The controls of a solvent cabinet stand in an enclosure purged with nitrogen, which keeps vapour out. Design its back and two sides.

- Datum: underside of the lower end plate (heights) and rear face of the door frame (depths).
- Front: meets the stainless door frame, whose opening is 426 x 1,299 mm.
- Ends: stainless plates 466 x 250 x 1.5 mm, with 1,336 mm between them.
- Back: two stainless cross bearers, 410 mm long, at heights 54.5 and 1,284.5 mm, carry up to 20 kg of equipment.
- Left side, cable and gas entries by height/depth: M32 at 93/98, 163/98 and 318/188; M25 at 268/188 and 368/188; M20 at 218/98; M16 at 258/58.
- Some glands earth their cable screens through the wall.
- Gas-tight at 200 Pa inside.
- Surroundings: 15 to 30 °C, solvent vapour possible.
- 40 a year.

Tightness decides the shape. Back and sides are one sheet folded into a channel, 466 mm wide, 250 mm deep and 1,336 mm high. Its two folds replace two upright seams of 1,336 mm that would have to be welded gas-tight. Only the edges that meet the end plates and the door frame still need gas-tight welds.

The sheet is 304 stainless, to match the frame, end plates and bearers it is welded to. It resists solvent vapour, and bare metal round the entries lets the glands earth their screens.

A thickness of 1.5 mm matches the end plates and keeps the piece to about 15 kg. The purge asks little of it: 200 Pa on the back is 200 x 0.466 x 1.336 = 125 N. The inside bend radius is also 1.5 mm.

All seven entries lie in the left side and are laser-cut in the flat sheet before folding. Each is 0.4 mm wider than its thread, so the fittings pass through and are held by nuts.

CAD program (CadQuery, mm):

```python
"""Electrical box. The origin is the middle of the back's outer face; y runs up, z to the rear, and the left side is at +x.
The entries are given as in the cabinet, y from its front and z from the floor: less 32 and 317, these are the brief's depths and heights."""

import cadquery as cq

WIDTH = 2550
SILL = 315
HEAD = 1658
TUBE = 40
SKIN = 1.5
BRACKET = 3
ELECTRIC = 2040
# gland threads
ONE_WAY, FIVE_WAY, SIX_WAY = 20, 32, 32
THREE_SCREENS, FOUR_SCREENS, SIX_SCREENS = 25, 25, 32  # the EMC glands earth the screens
REBATE_Y = 29
REBATE_BACK = REBATE_Y + BRACKET
TALL = HEAD - SILL
ELECTRIC_OPENING = (WIDTH - TUBE - ELECTRIC, TALL)
TALL_Z = (SILL + HEAD) / 2
BOX = (ELECTRIC_OPENING[0] - 4, TALL - 4, 250)
BOX_BACK = REBATE_BACK + BOX[2]
SIDE_GLANDS = [(130, 410, SIX_WAY), (130, 480, FIVE_WAY), (130, 535, ONE_WAY), (220, 635, SIX_SCREENS), (220, 585, FOUR_SCREENS), (220, 685, THREE_SCREENS)]  # (y, z, thread)
PURGE_INLET = (90, 575)


def channel(w, h, deep, t):
    """Sheet with flanges at its left and right."""
    outside = (
        cq.Workplane("XY", origin=(0, 0, -deep))
        .box(w, h, deep, centered=(True, True, False))
        .edges("|Y and >Z")
        .fillet(2 * t)
    )
    inside = (
        cq.Workplane("XY", origin=(0, 0, -deep))
        .box(w - 2 * t, h, deep - t, centered=(True, True, False))
        .edges("|Y and >Z")
        .fillet(t)
    )
    return outside.cut(inside)


part = channel(BOX[0], BOX[1] - 2 * SKIN, BOX[2], SKIN)
for y, z, thread in SIDE_GLANDS + [(*PURGE_INLET, 16)]:
    part = part.cut(
        cq.Workplane("YZ")
        .center(z - TALL_Z, y - BOX_BACK)
        .circle((thread + 0.4) / 2)
        .extrude(BOX[0])
    )

result = part
```
